In the head of a hand crimping tool, each jaw rocks through 18° on a pin that ties it to a strap on either side. Measured from the jaw's middle plane, the jaw reaches 4.25 mm each way and the 5 mm straps lie from 4.3 to 9.3 mm, all with reamed 9 mm holes; the jaw pulls on the pin with up to 41 kN, shared by the two straps, and there is hardly any force along the axis. Play in this joint shifts the point at which the tool releases, a repair bench must be able to take the pin out with hand tools, and two pins a tool make 40,000 a year for damp, dusty sites.

Shear comes first: 41 kN over two sections of an 8.94 mm pin is 325 MPa. A 6 mm pin would see about 730 MPa.

Bending is the harder case. With the load spread evenly over jaw and straps it works out near 1,370 MPa. A close fit moves the load toward the shear planes and relieves this, so the pin is ground to 0.06 mm under the bore. First samples still need cycling.

The material is 42CrMo4, cold headed, hardened and ground, then phosphated and oiled. With almost no axial load, a head 10 mm across and 2 mm high is enough, and it is easy to upset from the wire. At the other end a rolled groove 8 mm in diameter takes a bought DIN 6799 clip, which comes off with hand tools. The groove leaves 0.3 mm of end play, so the clip never clamps the straps on the jaw.

CAD program (CadQuery, mm):

```python
"""Jaw pin."""

import cadquery as cq

JAW_BORE = 9
PIN_PLAY = 0.06  # of the pin in its reamed holes, on the diameter
END_PLAY = 0.3
GAP = 0.05
JAW_T = 8.5
STRAP_T = 5
STRAP_FACE = JAW_T / 2 + GAP + STRAP_T
JAW_HEAD = (10, 2)
HEAD_CHAMFER = 0.5
PIN_CHAMFER = 0.4
JAW_CLIP = (8, 16, 1)
PIN_END = 1.8
JAW_PIN = (JAW_BORE, JAW_HEAD, STRAP_FACE, JAW_CLIP)


def clipped_end(radius, face, clip):
    """The corners (r, z) of a pin's end, with the clip's groove behind a stack whose faces lie at plus and minus face."""
    top = -face - END_PLAY
    bottom = top - clip[2] - GAP
    end = bottom - PIN_END
    return [(radius, top), (clip[0] / 2, top), (clip[0] / 2, bottom), (radius, bottom),
            (radius, end + PIN_CHAMFER), (radius - PIN_CHAMFER, end), (0, end)]


def pin_head(radius, face, head):
    rim, top = head[0] / 2, face + head[1]
    return [(0, top), (rim - HEAD_CHAMFER, top), (rim, top - HEAD_CHAMFER), (rim, face), (radius, face)]


def pin(bore, head, face, clip):
    """A headed pin, about the middle of the stack that it goes through."""
    radius = (bore - PIN_PLAY) / 2
    return (
        cq.Workplane("XZ")
        .polyline(pin_head(radius, face, head) + clipped_end(radius, face, clip))
        .close()
        .revolve(360, (0, 0, 0), (0, 1, 0))
    )


result = pin(*JAW_PIN)
```
